This pinion turns a 2 t welding table through a slewing ring with internal teeth: module 6, 20 degrees, 48 teeth, hardened. The centres are 90 mm apart.

Heights start at the shoulder of the reducer's shaft. The ring's teeth run from 2 to 62 mm. The shaft is 55 mm in diameter, ends at 59 mm, and has two opposite keys, 16 x 10 x 56, that stand 4 mm out of it. A 70 mm disc screwed to the shaft's end must clamp the pinion against the shoulder.

Torque is 1,240 N m in both directions at under 3 rpm, with grease. All the backlash, 0.18 mm, has to come off the pinion, since the ring is a bought part. We need 120 a year.

Centres and ring settle the tooth count: 48 - 2 x 90/6 = 18. The force at the 54 mm pitch radius is 23 kN. Pinion and ring overlap by 58 mm, so with a Lewis factor of 0.31 the roots see about 210 MPa, reversing. That calls for 42CrMo4 with hardened teeth to match the ring.

The blank is turned, hobbed over its full length and broached, then hardened and ground. It is 60 mm long, 1 mm more than the shaft, so the end disc clamps the pinion and not the shaft.

Two keyways, 4.3 mm deep, share the torque. Each key has 40 mm of straight side and sees 1,240/0.0275/2/(40 x 4) = 140 MPa; a single key would see 280. Nearly 14 mm of steel remains between keyway corner and tooth root. The teeth are cut 0.18 mm thinner for backlash, and a 1 mm chamfer eases the bore onto the shaft.

The part in CadQuery (millimetres):

```python
"""Turn pinion."""

import math
import cadquery as cq

LEAD_IN = 1
TURN_MODULE = 6
TURN_TEETH = 18
TURN_BACKLASH = 0.18
TURN_SHAFT = 55
TURN_KEY = (16, 10, 56, 4.3)
TURN_PINION_L = 60


def polar(r, angle):
    return r * math.cos(math.radians(angle)), r * math.sin(math.radians(angle))


def gear_outline(module, teeth, backlash, addendum=1, dedendum=1.25):
    """Involute teeth of 20 degrees, with the root fillet that a hob leaves; one tooth is centred on +x."""
    pitch, pressure, corner = module * teeth / 2, math.radians(20), 0.2 * module
    base, tip, root = pitch * math.cos(pressure), pitch + addendum * module, pitch - dedendum * module
    sunk = dedendum * module - corner
    aside = math.pi * module / 4 + backlash / 2 - sunk * math.tan(pressure) - corner / math.cos(pressure)

    def half(r):
        involute = lambda a: math.tan(a) - a
        return math.degrees((math.pi * module / 2 - backlash) / (2 * pitch) + involute(pressure) - involute(math.acos(base / r)))

    def fillet_point(slope):
        """Radius, and angle from the tooth's middle, where the hob's corner touches with that slope."""
        rolled = sunk * math.tan(slope)
        x, y = rolled + corner * math.sin(slope), pitch - sunk - corner * math.cos(slope)
        return math.hypot(x, y), 180 / teeth - math.degrees(math.atan2(x, y) - (rolled - aside) / pitch)

    foot = [fillet_point(math.radians(slope)) for slope in (0, 20, 38, 52, 62, 70)]
    flank = [foot[-1], *[(r, half(r)) for r in (foot[-1][0] + (tip - foot[-1][0]) * (k / 5) ** 1.5 for k in range(1, 6))]]
    outline = cq.Workplane("XY").moveTo(*polar(root, -foot[0][1]))
    for k in range(teeth):
        a, b = 360 * k / teeth, 360 * (k + 1) / teeth
        for points in (foot, flank):
            outline = outline.spline([polar(r, a - angle) for r, angle in points[1:]], includeCurrent=True)
        outline = outline.threePointArc(polar(tip, a), polar(tip, a + half(tip)))
        for points in (flank, foot):
            outline = outline.spline([polar(r, a + angle) for r, angle in points[-2::-1]], includeCurrent=True)
        outline = outline.threePointArc(polar(root, (a + b) / 2), polar(root, b - foot[0][1]))
    return outline.close()


def keyed_bore(body, d, key, length):
    return (
        body.faces(">Z").workplane(origin=(0, 0, 0)).hole(d)
        .faces("<Z").edges(cq.selectors.RadiusNthSelector(0)).chamfer(LEAD_IN)
        # two keyways, opposite each other
        .cut(cq.Workplane("XY").box(d + 2 * key[3], key[0], length, centered=(True, True, False)))
    )


pinion = gear_outline(TURN_MODULE, TURN_TEETH, TURN_BACKLASH).extrude(TURN_PINION_L)
result = keyed_bore(pinion, TURN_SHAFT, TURN_KEY, TURN_PINION_L)
```
